In each end of a robot's drive link, two taper roller bearings sit back from the faces, and a 40 mm pin is pressed through both inner rings with up to 7 kN. Something has to carry that force from one inner ring to the other, or it goes through the rollers and dents them. The gap between the rings is 8 mm nominal and is measured for each pair. Around it the eye's bore is 60 mm, and grease enters there on its way to both bearings. With two per robot, that makes 2,000 a year.

A plain ring between the inner rings does the job. Its bore is 40.1 mm, so the pin passes without pressing on it. The outside is 46 mm, with no plus tolerance, which leaves a 7 mm wide passage for the grease inside the 60 mm bore. The bearings set this size: against the small end of a 32008's inner ring, catalogues allow a shoulder of 46 mm at most, and a larger one can rub on the roller cage. A 48 mm ring would have more contact, but would be 2 mm too much.

After the edge chamfers each end has about 210 mm² of contact, so 7 kN gives 33 MPa, far below what 42CrMo4 bears. The length matters most: too long and the bearings run loose, too short and the rollers take the pressing force. So the ring is turned from tube and both ends are ground to the measured gap, less the preload.

CAD program (build123d, mm):

```python
"""Cone spacer."""

from typing import NamedTuple
from build123d import *

LEAD_IN = 0.7
LEFT = (0, 1, 0)


def revolved(points):
    """A half section of (radius, z), turned about z."""
    with BuildPart() as body:
        with BuildSketch(Plane.XZ):
            Polygon(*points, align=None)
        revolve(axis=Axis.Z)
    return body.part


def cutter(cut):
    r, deep = cut.d / 2, -cut.depth
    if cut.kind == "pass":
        with BuildPart() as swept:
            with BuildSketch(Plane(cut.at, x_dir=LEFT, z_dir=cut.way)):
                SlotCenterToCenter(cut.travel, cut.d)
            extrude(amount=deep)
        return swept.part
    if cut.kind == "face":
        points = [(cut.inner / 2, 0), (r, 0), (r, cut.depth), (cut.inner / 2, cut.depth)]
    elif cut.kind == "bore":
        points = [(0, deep), (r, deep), (r, 1), (0, 1)]
    elif cut.kind == "seat":
        points = [(0, deep), (r, deep), (r, -LEAD_IN), (r + LEAD_IN, 0), (0, 0)]
    elif cut.kind == "tap":
        core = (cut.d - cut.pitch) / 2
        points = [(0, -cut.drilled - 0.6 * core), (core, -cut.drilled), (core, deep), (r, deep), (r, 1), (0, 1)]
    else:
        points = [(0, deep - 0.6 * r), (r, deep), (r, 1), (0, 1)]
    return cut.place() * revolved(points)


def machined(blank, cuts):
    """The blank with its faces milled, its bores cut, and its holes drilled and tapped."""
    with BuildPart() as piece:
        add(blank)
        for kinds in (("face",), ("seat",), ("bore", "pass"), ("hole", "ream", "tap")):
            if tools := [cutter(cut) for cut in cuts if cut.kind in kinds]:
                add(tools, mode=Mode.SUBTRACT)
    return piece.part


def contour(steps, inside=False, edge=LEAD_IN):
    """(radius, z) along turned steps of (diameter, from, to), with a lead-in on each outside corner."""
    way, points = -1 if inside else 1, []
    for k, (d, z0, z1) in enumerate(steps):
        r = d / 2
        rise, fall = (way * (d - steps[n][0]) / 2 if 0 <= n < len(steps) else d for n in (k - 1, k + 1))
        points += [(r - way * edge, z0), (r, z0 + edge)] if rise > edge else [(r, z0 + 3 * edge * (rise > 0))]
        points += [(r, z1 - edge), (r - way * edge, z1)] if fall > edge else [(r, z1 - 3 * edge * (fall > 0))]
    return points


def turned(outside, inside=()):
    axis = [(0, outside[0][1]), (0, outside[-1][2])]
    return revolved(contour(outside) + (contour(inside, True) if inside else axis)[::-1])


class Bearing(NamedTuple):
    name: str
    bore: float
    od: float
    width: float
    cone: float
    cup: float
    land: float  # shoulder that the lip seal runs on
    seal: float
    grip: float  # of the housing on the cup; the cup's back lies on a shoulder, and the other bearing holds it there
    grams: int


PIVOT_BEARING = Bearing("32008", 40, 68, 19, 19, 14.5, 50, 8, 0.04, 270)
BEARING_SUNK = 12  # a cone's back, under the face of its housing
EYE_W = 70
EYE_SEAT = BEARING_SUNK + PIVOT_BEARING.width


class Round(NamedTuple):
    """A turned piece: steps of (diameter, from z, to z) outside and inside, and what is drilled afterwards."""

    outside: list
    inside: list = []
    cuts: list = []

    def solid(self):
        return machined(turned(self.outside, self.inside), self.cuts)


CONE_GAP = EYE_W - 2 * EYE_SEAT
# 46 is the largest shoulder that clears the cage at a 32008 cone's small end: no plus tolerance
CONE_SPACER = Round([(46, 0, CONE_GAP)], [(PIVOT_BEARING.bore + 0.1, 0, CONE_GAP)])

result = CONE_SPACER.solid()
```
